- Holds a 72 g depth camera behind an opening in a robot's nose.
- Datum: the underside of the roof deck, at the camera's flat back; x forward.
- Camera: 90 x 25 x 25 mm, axis 27.5 mm below the deck. Two M3 threads in its back, 45 mm apart on the axis, 4 mm deep; screws may enter by 3 mm at most. Its lead, 4 mm thick, leaves the back at y -36.
- The opening leaves 0.4 mm round the camera. It lies two bends from the deck, so its height varies by some tenths.
- Two M3 studs come down through the deck at x -16.5, y ±25, and stand out by 7 mm.
- 100 a year; vibration from rough paving, sheltered from rain but for the little that comes in round the camera.

With only 0.4 mm round the camera, height is the dimension that has to be adjustable. The bracket therefore holds the camera through two upright slots that allow 0.8 mm up and down, and the camera is centred in its opening before the screws are tightened.

The form is a plain angle, 64 mm wide: 24 mm of flange under the deck and 35 mm down the camera's back. The flange goes onto the two studs, which need only lock nuts.

I use 1.52 mm 5052 with a single bend. The gauge also suits the shallow threads, with two 0.5 mm washers under each head: an M3 x 5 screw then enters by about 2.5 mm. With one washer it would enter by 2.98 mm, and a screw that is 0.24 mm over length, as its standard allows, would pass the limit of 3 mm. It is out of sight, and 5052 withstands the little water that comes in round the camera, so it is tumbled and left bare.

The part in CadQuery (millimetres):

```python
"""Camera bracket. Hangs the camera from the deck. Drawn in the robot's coordinates: the brief's datum lies at x 224.5, y 0, z 205.48"""

import cadquery as cq

SHEET_T = 1.52
CORNER_R = 2
M3_CLEAR = 3.4
NOSE_X = 249
DECK_Z = 207
COVER_STUD_X, COVER_STUD_Y = 208, 25
CAMERA_L = 25
CAMERA_Z = 178
CAMERA_PROUD = 0.5
CAMERA_HOLES = 45
BRACKET_Y = 32
BRACKET_TOP = 24
BRACKET_DROP = 35
CAMERA_SET = 0.8
CAMERA_BACK_X = NOSE_X + CAMERA_PROUD - CAMERA_L
BRACKET_Z = DECK_Z - SHEET_T
BEND_R = 2 * SHEET_T  # outside; the inner radius is one thickness

# The bent sheet, from its side profile
bracket = (
    cq.Workplane("XZ")
    .moveTo(CAMERA_BACK_X - BRACKET_TOP, BRACKET_Z)
    .hLineTo(CAMERA_BACK_X - BEND_R)
    .tangentArcPoint((CAMERA_BACK_X, BRACKET_Z - BEND_R), relative=False)
    .vLineTo(BRACKET_Z - BRACKET_DROP)
    .hLineTo(CAMERA_BACK_X - SHEET_T)
    .vLineTo(BRACKET_Z - BEND_R)
    .tangentArcPoint((CAMERA_BACK_X - BEND_R, BRACKET_Z - SHEET_T), relative=False)
    .hLineTo(CAMERA_BACK_X - BRACKET_TOP)
    .close()
    .extrude(BRACKET_Y, both=True)
    .edges("(|Z and <X) or (|X and <Z)")
    .fillet(CORNER_R)
)

# Holes for the cover studs
bracket = (
    bracket.faces(">Z")
    .workplane(origin=(COVER_STUD_X, 0, BRACKET_Z))
    .rarray(1, 2 * COVER_STUD_Y, 1, 2)
    .hole(M3_CLEAR, 2 * SHEET_T)
)

# Upright slots for the camera
bracket = (
    bracket.faces(">X")
    .workplane(origin=(CAMERA_BACK_X, 0, CAMERA_Z))
    .rarray(CAMERA_HOLES, 1, 2, 1)
    .slot2D(2 * CAMERA_SET + M3_CLEAR, M3_CLEAR, 90)
    .cutBlind(-SHEET_T)
)

result = bracket
```
